- Inner half of a folding drone arm, from the body out to the fold joint.
- All stations in mm from the drone's centre.
- Body end: a clamp for 40 mm diameter grips it from 110 to 162. A vertical M4 bolt crosses it at 115.
- Joint end: bonded in a 40.2 bore from 335 to a shoulder at 438, with vertical M4 bolts at 374 and 404.
- The joint has a 3 mm drain hole on its underside at 415, which must continue into the arm.
- Three electric leads run inside, the thickest 4.2 mm.
- The rotor, at 815, lifts with up to 150 N.
- Outdoors, wet with crop chemicals; weight matters.
- 600 a year.

Bending is greatest where the tube leaves the body's clamp: 150 N × 653 mm = 98 N·m. A 40 mm tube with a 1 mm wall has a section modulus of 1,165 mm³, so it sees 84 MPa there.

The bolt holes matter more, because vertical bolts pierce the top and bottom, where bending stress peaks. At station 374 the nominal stress is 57 MPa, and about three times that at the hole's edge, 170 MPa. That is a third of what 7075-T6 yields at, so I choose it over 6061 and keep the thin wall. The tube weighs about 115 g.

It is sawn to 335 mm, which leaves 12 mm behind the key bolt. That hole is only 4.1 mm, because its play would let the rotor tilt; the joint's bolt holes are 4.5. The drain pierces the lower wall only. Anodising protects the surface.

CAD program (build123d, mm):

```python
"""Inner tube, along z from its body end, which lies at station 103; +x faces down."""

from build123d import *

CLEAR = {3: 3.4, 4: 4.5, 5: 5.5}  # clearance holes, ISO 273 medium
CLAMP_STATIONS = (115, 157)  # the two rings of the body's clamp; its webs carry the 2.5 kN between them
KEY_R = CLAMP_STATIONS[0]
KEY_TUBE_HOLE = 4.1
INNER_D = 40
ARM_WALL = 1
FOLD_FACE_R = 448
INNER_SEAT = -10
TUBE_DRAIN_X, TUBE_DRAIN_D = -33, 3  # through the lower wall, near the joint end, where the tube bears least
KNUCKLE_BOLTS = (-74, -44)
INNER_START = CLAMP_STATIONS[0] - 12
INNER_LENGTH = FOLD_FACE_R + INNER_SEAT - INNER_START
INNER_HOLES = [(KEY_R - INNER_START, KEY_TUBE_HOLE, (-1, 0, 0), True), *[(FOLD_FACE_R + x - INNER_START, CLEAR[4], (-1, 0, 0), True) for x in KNUCKLE_BOLTS],
               (FOLD_FACE_R + TUBE_DRAIN_X - INNER_START, TUBE_DRAIN_D, (1, 0, 0), False)]
d = INNER_D
wall = ARM_WALL
length = INNER_LENGTH
holes = INNER_HOLES

with BuildPart() as part:
    with BuildSketch():
        Circle(d / 2)
        Circle(d / 2 - wall, mode=Mode.SUBTRACT)
    extrude(amount=length)
    for station, hole_d, way, both in holes:
        with BuildSketch(Plane((0, 0, station), z_dir=way)):
            Circle(hole_d / 2)
        extrude(amount=d, both=both, mode=Mode.SUBTRACT)

result = part.part
```
